- Locates one battery pack in a drone so that it can be lifted out by hand.
- Datum: centre of the tray's underside.
- Pack: 280 x 150 x 108 mm, 8.6 kg, standing on a 5 mm foam pad. A plug enters one end face; its lowest edge is 55 mm above the pack's bottom.
- Below: two cross members 25 mm wide, centred at x = ±110, with M4 threads at y = ±50.
- Two 25 mm straps at x = ±78 run straight down the pack's long sides into the deck and hold it down.
- The tray must stop the pack from sliding lengthwise at 1 g.
- 20 a year.

The straps already hold the pack down, so the tray only needs a floor and two end stops. I cut it from 1 mm 5052, which bends to a 1 mm radius, and fold up both ends. Inside it is 282 mm long, 1 mm of play at each end. The length between two folds holds to about ±0.5 mm, so with only 0.2 mm at each end a tray could come out at 279.9 mm and not take the pack; at 282 mm even the shortest leaves 1.5 mm in all.

The lips are 40 mm high. After floor and foam they cover 34 mm of the pack, and they end 21 mm below the plug. At 1 g the pack pushes with 84 N, about 21 mm above the bend: 1.8 N m on a section of 130 x 1 mm, or 82 MPa.

The tray is 130 mm wide, 10 mm inside the pack on each side, so the straps never rub on an edge. A 190 x 90 mm window takes out weight and stops short of the cross members, so the floor is whole where it rests. The foam pad is thick enough to bury the screw heads.

CAD program (CadQuery, mm):

```python
"""Battery tray."""

import cadquery as cq

CLEAR = {3: 3.4, 4: 4.5, 5: 5.5, 6: 6.6, 8: 9}
PACK = (280, 150, 108)
BEAM = (25, 12, 1.5)
BEAM_X = 110
TRAY_SHEET = 1
TRAY_LIP = 40
TRAY_PLAY = 2  # in all; the length between the folds holds to about 0.5 either way
TRAY_SCREWS = (BEAM_X, 50)

TRAY_HALF, TRAY_W = (PACK[0] + TRAY_PLAY) / 2 + TRAY_SHEET, PACK[1] - 20


def folded_block(length, radius, z):
    """A block as wide as the tray, standing on z, with its two lower long-side folds rounded."""
    return (
        cq.Workplane("XY", origin=(0, 0, z))
        .box(length, TRAY_W, TRAY_LIP, centered=(True, True, False))
        .edges("|Y and <Z")
        .fillet(radius)
    )


def tray_cutouts():
    window = (
        cq.Workplane("XY")
        .rect(2 * BEAM_X - BEAM[0] - 5, 90)
        .extrude(TRAY_SHEET)
        .edges("|Z")
        .fillet(12)
    )
    screws = (
        cq.Workplane("XY")
        .rarray(2 * TRAY_SCREWS[0], 2 * TRAY_SCREWS[1], 2, 2)
        .circle(CLEAR[4] / 2)
        .extrude(TRAY_SHEET)
    )
    return window.union(screws)


tray = (
    folded_block(2 * TRAY_HALF, 2 * TRAY_SHEET, 0)
    .cut(folded_block(2 * (TRAY_HALF - TRAY_SHEET), TRAY_SHEET, TRAY_SHEET))
    .cut(tray_cutouts())
)

result = tray
```
